- Joins a touch screen to the end of its support tube, and lets it tilt by hand and stay put. Two per machine, 300 a year.
- Tube: steel, 40 mm outside. One stands upright, the other lies level.
- Screen bracket: two ears, 73.2 mm apart inside, on an M8 bolt that is the tilt axis. A 1.6 mm nylon washer lies inside each ear.
- The bracket's flat back plate is 16.8 mm ahead of the tilt axis. The screen's back is 19.3 mm ahead of it. Across the tilt axis that back measures 160 mm on the upright tube; on the level tube the screen lies with its width along the tube, and its casing is 354 mm wide 28.3 mm ahead of the axis.
- Tilt: 22° each way, then a firm stop.
- Load: a 1.4 kg screen. On the upright tube, people also press down with 675 N when they get up.
- The head must not turn on the tube, but should come off for service.
- Visible, touched and wiped with disinfectant.

Socket, tilt bearing and stops fit in one block, milled from 6061 aluminium and painted. Three hundred a year is too few to pay for a casting die.

- The socket is 40.2 mm wide and 32 mm deep, and closed at the top by 8 mm. The tube's end bears on that roof, so the 675 N goes straight down the tube and not through a screw.
- An M6 set screw from the side stops the head turning and lets it come off.
- The front is 70 mm wide. With the two washers that fills the 73.2 mm between the ears, so the M8 bolt can clamp it for friction. The bolt's bore is 8.5 mm.
- The nose stands 10 mm ahead of the tilt axis and is 40 mm high. At 22° its edge reaches 10 cos 22° + 20 sin 22° = 16.8 mm and meets the bracket's plate, so the head is its own stop both ways.
- The tilt axis is 70 mm from the tube's. At full tilt the screen still clears the upright tube by about 37 mm and the level one by about 10 mm.
- The bolt's play asks for those 10 mm. The M8 bolt has 0.25 mm of play to each side in the head's bore and 0.2 mm in the ears' 8.4 mm holes. Pushed hard against its stop, the bracket can shift by 0.45 mm and tilt to 23.8°, which leaves 5 mm to the level tube. With the axis at 63 mm the screen would clear that tube by 3 mm at 22°, but at 23.8° it would reach 2 mm into it: it would hit the tube before the stop.
- Hands lean on the head with 675 N, and sharp edges would hurt them. So the outer edges round the top and underside have a 1 mm chamfer, all but the nose's upper and lower ones. Those two set the 22° and lie behind the bracket's plate, so they are only deburred.

The part in build123d (millimetres):

```python
"""Screen head. The origin lies on the tube's axis, 12 mm short of the socket's roof: z runs along the tube toward that roof, y toward the screen.
The tilt axis runs along x, at y = TILT_Y."""

import math
from build123d import *

def sin(degrees):
    return math.sin(math.radians(degrees))


def tan(degrees):
    return math.tan(math.radians(degrees))


ARM_D = 40
TILT_BORE = 8.5
HEAD_H, HEAD_W, HEAD_TAIL, HEAD_BORE_TOP, TILT_Y, HEAD_NOSE, SET_SCREW_Z = 40, 70, 27, 12, 70, 10, -4


def rounded_path(points, closed=False):
    """Lines through (point, corner radius) pairs, joined by tangent arcs."""
    spots, stops, edges = [Vector(p) for p, _ in points], [], []
    for k, (p, (_, r)) in enumerate(zip(spots, points)):
        if not r:
            stops.append((p, None, p))
            continue
        a, b = (spots[k - 1] - p).normalized(), (spots[(k + 1) % len(spots)] - p).normalized()
        half = a.get_angle(b) / 2
        stops.append((p + a * (r / tan(half)), p + (a + b).normalized() * (r / sin(half) - r), p + b * (r / tan(half))))
    for k, (start, middle, end) in enumerate(stops):
        if middle is not None:
            edges.append(Edge.make_three_point_arc(start, middle, end))
        following = stops[(k + 1) % len(stops)][0]
        if (closed or k < len(stops) - 1) and (following - end).length > 1e-6:
            edges.append(Edge.make_line(end, following))
    return Wire(edges)


def outline(points):
    """A face from corners (u, v) or (u, v, radius), looking along +z."""
    face = Face(rounded_path([(p[:2], p[2] if len(p) > 2 else 0) for p in points], closed=True))
    return face if face.normal_at().Z > 0 else -face


def rod(d, start, end):
    run = Vector(end) - Vector(start)
    return Solid.make_cylinder(d / 2, run.length, Plane(origin=start, z_dir=run))


nose, half = TILT_Y + HEAD_NOSE, HEAD_W / 2
with BuildPart() as part:
    side = [(HEAD_TAIL, -HEAD_TAIL + 2, 6), (HEAD_TAIL, 8, 12), (half, 34, 12), (half, nose)]
    extrude(outline(side + [(-x, *rest) for x, *rest in side[::-1]]), amount=HEAD_H / 2, both=True)
    rims = [edge for k in (0, -1) for edge in part.faces().sort_by(Axis.Z)[k].outer_wire().edges().sort_by(Axis.Y)[:-1]]
    chamfer(rims, 1)  # for the hands that lean on them; the nose's two edges are left out, as they set the tilt's stops
    add(rod(ARM_D + 0.2, (0, 0, -HEAD_H / 2), (0, 0, HEAD_BORE_TOP)), mode=Mode.SUBTRACT)
    add(rod(TILT_BORE, (-half, TILT_Y, 0), (half, TILT_Y, 0)), mode=Mode.SUBTRACT)
    add(rod(6, (-HEAD_TAIL, 0, SET_SCREW_Z), (0, 0, SET_SCREW_Z)), mode=Mode.SUBTRACT)  # set screw

result = part.part
```
